We need the central bar of a floor brush roller, 6,000 a year. It carries four soft strips, evenly spaced, that sweep the floor at a radius of 19 mm. The strips wear and must slide out lengthways for replacement.

Measured from the roller's axis, each strip's foot is a dovetail: 2.8 mm wide at radius 10.5 mm and 4.8 mm wide at radius 7.4 mm. The end plugs are pressed into the bar. Each has a hexagon 10.08 mm across flats and up to 10.5 mm long, and a flange 21.2 mm in diameter that covers the ends of the strips. The flanges stand 183 mm apart.

The roller turns at 1,300 rpm. A jam puts 0.4 N m through the bar, and the floor can push on it with about 18 N. It meets grit, damp carpet and hair.

Everything this bar does is the same along its whole length, so it is an extrusion of aluminium 6063-T6, sawn to 183 mm. A moulded bar would need draft, and the strips would then be loose at one end of their grooves or jam at the other.

The section is an eight-sided bar, 21 mm across the flats that hold the grooves, so the plugs' flanges just cover the grooves. Each groove is 3 mm wide at its mouth, 5 mm at its floor and 3.2 mm deep. That leaves 0.1 mm round a strip's foot: it slides by hand but can't fly out.

A hexagonal hole, 10 mm across flats, runs right through. The plugs are 0.08 mm larger and press in, and the flats carry the jam torque. The thinnest wall, between a corner of the hexagon and a groove, is 1.5 mm.

Under 18 N at mid-length the bar bends by less than 0.01 mm, so the strips stay parallel to the floor.

The part in CadQuery (millimetres):

```python
"""Roller core."""

from math import cos, pi
import cadquery as cq

CORE_L = 183
CORE_AF = 21
CORE_HEX = 10
DOVETAIL = (3, 5, 3.2)
BLADE_COUNT = 4

r, (mouth, floor, deep) = CORE_AF / 2, DOVETAIL

dovetail = (
    cq.Workplane("XY")
    .polyline([(r, -mouth / 2), (r - deep, -floor / 2), (r - deep, floor / 2), (r, mouth / 2)])
    .close()
    .extrude(CORE_L)
)

result = (
    cq.Workplane("XY")
    .rect(CORE_AF, CORE_AF)
    .extrude(CORE_L)
    .edges("|Z")
    .chamfer(r - 4.2)
    .faces(">Z")
    .workplane()
    .polygon(6, CORE_HEX / cos(pi / 6))
    .cutThruAll()
)

for k in range(BLADE_COUNT):
    result = result.cut(dovetail.rotate((0, 0, 0), (0, 0, 1), 360 * k / BLADE_COUNT))
```
